Below a polisher's carriage plate hangs a shelf that guides a row of heads, and five of these uprights tie the two together on each side of the beam. From the beam's axis and the floor, the carriage plate's underside is at z = 1,498 mm, the shelf's top at z = 1,042, an apron's face at y = 223 and a sheet cover's inside at y = 558. Disc drag puts 0.6 kN on each upright, acting across the beam at z = 555. An oil tube passes at y = 400, z = 1,267. The end ones also take the cover's M6 screws at (y, z) = (260, 1,270), (470, 1,080) and (470, 1,460), and the two at the machine's front a 22 mm stop button at (252, 1,370). The yearly need is 400.

With 400 a year it pays to make end and middle uprights alike, so every one carries the cover's three tapped holes and the 22.5 mm button hole, used or not. The piece is a flat 277 × 456 mm plate of 8 mm S235, laser-cut and tapped, and welded to apron, shelf and carriage plate along three edges.

A slot of 130 × 280 mm opens its middle and lets the oil tube through. It leaves two limbs 73 mm wide. The drag of 0.6 kN bends each limb with about 6 MPa. Its moment about the slot's middle, 0.6 kN × 715 mm, adds a pull of 2.1 kN in one limb, or 4 MPa. About 10 MPa in all shows that the plate isn't needed there.

Eight millimetres holds the M6 threads without nuts.

The model, in CadQuery:

```python
"""Carriage rib."""

import cadquery as cq

SEAT_CUT = 2  # how deep the guide blocks are let into the carriage plate's underside
BLOCK_H = 48
BEAM_W = 350
BEAM_Z = 1260
BEAM_TOP = BEAM_Z + BEAM_W / 2
PAD_T = 17
PAD_TOP = BEAM_TOP + PAD_T
COVER_Z = 1030
PLATE_T = 12
WEB_T = 8
SADDLE_Z = PAD_TOP + BLOCK_H - SEAT_CUT
SADDLE_Y = 500
APRON_Y = 215
SHELF_TOP = COVER_Z + PLATE_T
CARRIAGE_STOP_AT = (252, 1370)
COVER_SCREWS = [(260, 1270), (470, 1080), (470, 1460)]


def make_carriage_rib():
    middle = ((APRON_Y + WEB_T + SADDLE_Y) / 2, (SHELF_TOP + SADDLE_Z) / 2)
    return (
        cq.Workplane("YZ")
        .pushPoints([middle])
        .rect(SADDLE_Y - APRON_Y - WEB_T, SADDLE_Z - SHELF_TOP)
        .pushPoints([middle])
        .slot2D(280, 130, 90)
        .pushPoints(COVER_SCREWS)
        .circle(6 / 2)
        .pushPoints([CARRIAGE_STOP_AT])
        .circle(22.5 / 2)
        .extrude(WEB_T / 2, both=True)
    )


result = make_carriage_rib()
```
